This part gives a floor bracket something to bolt to. The station's front cross member is a closed steel tube with a 4.76 wall. Its front face runs from 15 to 116.6 above the floor, with R9.5 at top and bottom. A 4.76 cap is welded flush over each end of the tube, and its outside is 55 from the nearer bracket's centreline.

The bracket is 4.76 thick, 100 wide and 90 high. It has two upright slots, 13.5 wide and 62 apart, centred 60 above the floor. It is held by two M12 x 25 screws with 2.5 washers, and slides up and down to suit the levelled station. Heights are from the floor, widths from the bracket's centreline.

The floor anchor sits 34 in front of the bracket's back and can pull with 2.4 kN. There are two brackets to a station and 200 stations a year. Indoors.

Nobody can reach a nut inside a closed tube, and its wall would give an M12 thread less than three turns. A solid pad on the tube's face solves both. It is S235 flat bar, 50.8 x 19.05, sawn to the bracket's 100 width, so the only machining is two tapped holes.

The screw passes 7.3 of washer and bracket, so 17.7 of it enters the pad. The 19.05 thickness takes all of that, about ten turns, and the tip stops short of the tube.

The threads are 62 apart and 5 below the pad's mid-height. With them at 60 above the floor, the pad covers 39.6 to 90.4, well inside the flat part of the tube's face, where it can be welded all round. At the pad's outer end only 5 of face is left, nearly all of it the cap's edge. So the cap is welded on and its seam ground flush first, and the pad's fillet there is kept to a leg of 4.

The model, in OpenSCAD:

```openscad
// Bracket pad. Its welded face lies on z = 0 and y points up; the origin is at the pad's middle, 65 above the floor.

$fn = 96;

TAB_W = 100;
TAB_SCREW_Z = 60;
TAB_SCREW_PITCH = 62;
TAB_SCREW_D = 12;
PAD_T = 19.05;
PAD_H = 50.8;
PAD_Z = 65;
eps = 0.01;

// The room that each hole takes, threads at their major diameter.
module bores() {
    for (k = [-1, 1])
        translate([k * TAB_SCREW_PITCH / 2, TAB_SCREW_Z - PAD_Z, -eps])
            cylinder(d = TAB_SCREW_D, h = PAD_T + 2 * eps);
}

// A flat piece on z = 0, then drilled.
difference() {
    translate([-TAB_W / 2, -PAD_H / 2, 0])
        cube([TAB_W, PAD_H, PAD_T]);
    bores();
}
```
